A steering motor in a pupil-built truck is pinned to its frame rails near the top, and this short piece ties its lower part to the rail above. Taking the motor's pin as datum, that pin enters horizontally at 0, and the pin from the rail comes down vertically at 24 mm. Both pins are 4.76 mm in diameter, with collars 6 mm across and 1.4 mm thick centred between two layers, and 5.5 mm lips at their ends that snap out behind the hole. Layers are 8 mm apart. For other builds the piece must also hold a vertical cross axle (4.75 mm over the tips, 1.8 mm ribs) at 8 mm, tight enough to stay put but loose enough to slide by hand, and take another horizontal pin at 16 mm. When the motor stalls, its pin pushes lengthwise with about 5 N. Yearly need: 20,000.

Four grid points are called for, so the block is 31.8 mm long and 7.8 mm square, with its holes turned alternately sideways and vertical. Each end is rounded about the axis of its own end hole.

ABS suits the light load, and injection moulding with two side slides forms the vertical holes. The pin holes are 4.9 mm with 6.2 x 0.8 mm counterbores.

The cross hole settles the precision. Gripping over the full 7.8 mm would make the axle hard to slide, so only a 1 mm waist in the middle is tight by the full 0.02 mm. From there the hole drafts open to both faces, so the grip fades out within about another 1 mm each way; the draft also lets the slides withdraw. I estimate 15 to 35 N to slide the axle, to be tested, and the cores must be fitted to 0.01 mm. Pockets 2 mm deep on both sides of this hole leave a 6.8 mm boss and avoid a thick lump.

CAD program (CadQuery, mm):

```python
"""Cross block, laid on its side: the origin is the middle of the motor pin's hole, x runs along the block, z along that pin, and y is vertical in the truck."""

import math
import cadquery as cq

GRID = 8
BEAM_T = 7.8
HOLE_D, CBORE_D, CBORE_DEEP, LEAD_IN = 4.9, 6.2, 0.8, 0.1
AXLE_D, AXLE_RIB = 4.75, 1.8  # 4.8 less running play
GRIP, WAIST = 0.02, 1.0  # the cross hole is GRIP smaller than the axle along its waist, and the draft frees it about 1 mm beyond each end: an estimated 15 to 35 N by hand; the cores are fitted to 0.01
DRAFT = 0.6
RAIL_BOSS_D, RAIL_POCKET_W, RAIL_POCKET_DEEP = 6.8, 5.0, 2.0
SLOPE = math.tan(math.radians(DRAFT))


def turned(*outline):
    """A solid of revolution about z from (radius, z) corners."""
    return cq.Workplane("XZ").polyline(outline).close().revolve(360, (0, 0, 0), (0, 1, 0))


def pin_hole(thick=BEAM_T):
    """The counterbored pin hole through a beam, about z."""
    r, face = HOLE_D / 2, thick / 2
    floor = face - CBORE_DEEP
    half = [(r + floor * SLOPE, floor - LEAD_IN), (r + floor * SLOPE + LEAD_IN, floor), (CBORE_D / 2 - 0.02, floor), (CBORE_D / 2, face)]
    return turned((0, -face), *[(a, -z) for a, z in half[::-1]], (r, 0), *half, (0, face))


def cross(plane, tips, rib):
    """A cross with round tips, drawn on a workplane."""
    r, h = tips / 2, rib / 2
    e = math.sqrt(r**2 - h**2)
    return (
        plane.moveTo(e, -h)
        .threePointArc((r, 0), (e, h))
        .lineTo(h, h)
        .lineTo(h, e)
        .threePointArc((0, r), (-h, e))
        .lineTo(-h, h)
        .lineTo(-e, h)
        .threePointArc((-r, 0), (-e, -h))
        .lineTo(-h, -h)
        .lineTo(-h, -e)
        .threePointArc((0, -r), (h, -e))
        .lineTo(h, -h)
        .close()
    )


def cross_seat(plane, wider=0):
    """The section of a cross hole at its waist, or so much wider."""
    return cross(plane, AXLE_D - GRIP + wider, AXLE_RIB - GRIP + wider)


def axle_hole():
    """The cross hole along z: drafted from both faces to the waist that grips, with a lead-in."""
    face = BEAM_T / 2
    deep = face - WAIST / 2
    wider = 2 * deep * SLOPE
    lower = cross_seat(cq.Workplane("XY", origin=(0, 0, -face)), wider).extrude(deep, taper=DRAFT)
    waist = cross_seat(cq.Workplane("XY", origin=(0, 0, WAIST / 2)))
    upper = cross_seat(waist.workplane(offset=deep), wider).loft(combine=True)
    hole = lower.union(upper)
    for end, way in ((-face, 1), (face, -1)):
        hole = hole.union(turned((0, end), (2.0, end), (1.1, end + way * 0.5), (0, end + way * 0.5)))
    return hole.union(cross_seat(cq.Workplane("XY", origin=(0, 0, -face))).extrude(BEAM_T))


def rail_holes(kinds):
    """Cutters for holes that alternate between z and y; "o" is a pin hole, "+" a cross hole."""
    return [
        (pin_hole() if kind == "o" else axle_hole())
        .rotate((0, 0, 0), (1, 0, 0), 90 * (i % 2))
        .translate((GRID * i, 0, 0))
        for i, kind in enumerate(kinds)
    ]


kinds = "o+oo"

last, half = GRID * (len(kinds) - 1), BEAM_T / 2
square_end = last + (BEAM_T + 1) / 2
beam = (
    cq.Workplane("XY")
    .moveTo(0, half)
    .threePointArc((-half, 0), (0, -half))
    .lineTo(square_end, -half)
    .lineTo(square_end, half)
    .close()
    .extrude(half, taper=DRAFT)
)

for i in range(1, len(kinds) - 1, 2):
    top = cq.Workplane("XY", origin=(GRID * i, 0, half))
    pocket = (
        top.rect(GRID + 2, RAIL_POCKET_W)
        .extrude(-RAIL_POCKET_DEEP)
        .cut(
            cq.Workplane("XY", origin=(GRID * i, 0, half))
            .pushPoints([(-GRID, 0), (GRID, 0)])
            .circle(half)
            .extrude(-RAIL_POCKET_DEEP)
        )
        .cut(cq.Workplane("XZ", origin=(GRID * i, 0, 0)).circle(RAIL_BOSS_D / 2).extrude(half, both=True))
    )
    beam = beam.cut(pocket)

# the last hole runs along y, so the beam's end is round about y
end_waste = (
    cq.Workplane("XZ", origin=(last + half, 0, 0))
    .rect(BEAM_T, 2 * BEAM_T)
    .extrude(BEAM_T, both=True)
    .cut(cq.Workplane("XZ", origin=(last, 0, 0)).circle(half).extrude(BEAM_T, both=True))
)
beam = beam.cut(end_waste).mirror("XY", union=True)

for hole in rail_holes(kinds):
    beam = beam.cut(hole)

result = beam
```
